A 17 mm brushed motor drives a servo's gear train through this pinion. Take the motor's mounting face as zero.

The shaft is 1.0 mm across, with a knurl of 1.06 over its crests from 2.7 to 4.5 mm, where the shaft ends. The pinion must hold there by itself. It drives a 49-tooth wheel at 49:9: module 0.3, 20° pressure angle, shift -0.4, centres 8.7 mm apart. The wheel's 1.0 mm face lies at 3.1 to 4.1 mm and floats by up to 0.2 mm.

The motor's boss ends at 1.8 mm. A fixed hood surrounds the pinion, 4.4 mm across inside, with its roof at 4.9 mm. Stall torque is 8.5 mN m and speed about 12,400 rpm at 6 V, in grease. We need 60,000 a year.

Nine teeth follow from the ratio. So few would be badly undercut at 20°, so the profile is shifted by +0.4, which also balances the wheel's -0.4 and keeps the 8.7 centres. The tips are topped to 3.45 across so that they don't run to a point.

The load is light: 8.5 mN m / 1.35 mm = 6.3 N. Free-cutting brass is enough, and it can be turned and hobbed from bar.

The bore is 1.0, the shaft's own size. Only the knurl's crests bite, which spares the rim; this is just 0.6 thick under the tooth roots. A 0.15 chamfer starts the bore on the shaft.

The pinion is 1.8 long, the full knurl, so it overlaps the 1.0 wheel wherever that floats.

The part in CadQuery (millimetres):

```python
"""Motor pinion. Its bore is the shaft's size: only the crests of the knurl bite, and the rim stays elastic.
z = 0 is its chamfered end, which faces the motor and sits 2.7 above the motor's mounting face"""

from math import acos, asin, atan, atan2, cos, hypot, pi, radians, sin, sqrt, tan
import cadquery as cq

EDGE_R = 0.15
PRESSURE_ANGLE, TOPPED, ROOT_FILLET = 20, 0.15, 0.38  # the last two in modules
MODULE, COUNT, SHIFT, WIDTH, BACKLASH = 0.3, 9, 0.4, 1.8, 0.02

TIP_D = MODULE * (COUNT + 2 + 2 * SHIFT - 2 * TOPPED)
ROOT_D = MODULE * (COUNT - 2.5 + 2 * SHIFT)

MOTOR_SHAFT_D = 1.0


def toothed():
    """Involute teeth with rounded roots, the first on +x"""
    angle, pitch_r, fillet_r = radians(PRESSURE_ANGLE), MODULE * COUNT / 2, ROOT_FILLET * MODULE
    base_r, root_r, tip_r = pitch_r * cos(angle), ROOT_D / 2, TIP_D / 2
    thick = MODULE * (pi / 2 + 2 * SHIFT * tan(angle)) - BACKLASH
    base_half = thick / (2 * pitch_r) + tan(angle) - angle

    def polar(r, turn):
        return (r * cos(turn), r * sin(turn))

    def flank(roll):
        return (base_r * hypot(1, roll), base_half - roll + atan(roll))

    # the fillet touches the root circle and the flank, which is radial below the base circle
    centre_r, last = root_r + fillet_r, sqrt(tip_r**2 - base_r**2) / base_r
    centre_turn = base_half + asin(fillet_r / centre_r)
    half_arc = acos(fillet_r / centre_r) / 2
    along, across = centre_r - fillet_r * cos(half_arc), fillet_r * sin(half_arc)

    # one side of a tooth from root to tip, as radius and turn
    side = [
        (root_r, centre_turn),
        (hypot(along, across), centre_turn - atan2(across, along)),
        (sqrt(centre_r**2 - fillet_r**2), base_half),
        *[flank(k * last / 4) for k in range(5)],
    ]
    pitch = 2 * pi / COUNT
    gear = cq.Workplane("XY").moveTo(*polar(root_r, -centre_turn))
    for k in range(COUNT):
        _, middle, touch, *points = [polar(r, k * pitch - turn) for r, turn in side]
        gear = (
            gear.threePointArc(middle, touch)
            .lineTo(*points[0])
            .threePointArc(points[1], points[2])
            .threePointArc(points[3], points[4])
        )
        foot, middle, touch, *points = [polar(r, k * pitch + turn) for r, turn in side]
        gear = (
            gear.threePointArc(polar(tip_r, k * pitch), points[4])
            .threePointArc(points[3], points[2])
            .threePointArc(points[1], points[0])
            .lineTo(*touch)
            .threePointArc(middle, foot)
            .threePointArc(polar(root_r, (k + 0.5) * pitch), polar(root_r, (k + 1) * pitch - centre_turn))
        )
    return gear.close()


result = (
    toothed()
    .extrude(WIDTH)
    .faces("<Z")
    .workplane(origin=(0, 0, 0))
    .cskHole(MOTOR_SHAFT_D, MOTOR_SHAFT_D + 2 * EDGE_R, 90)
)
```
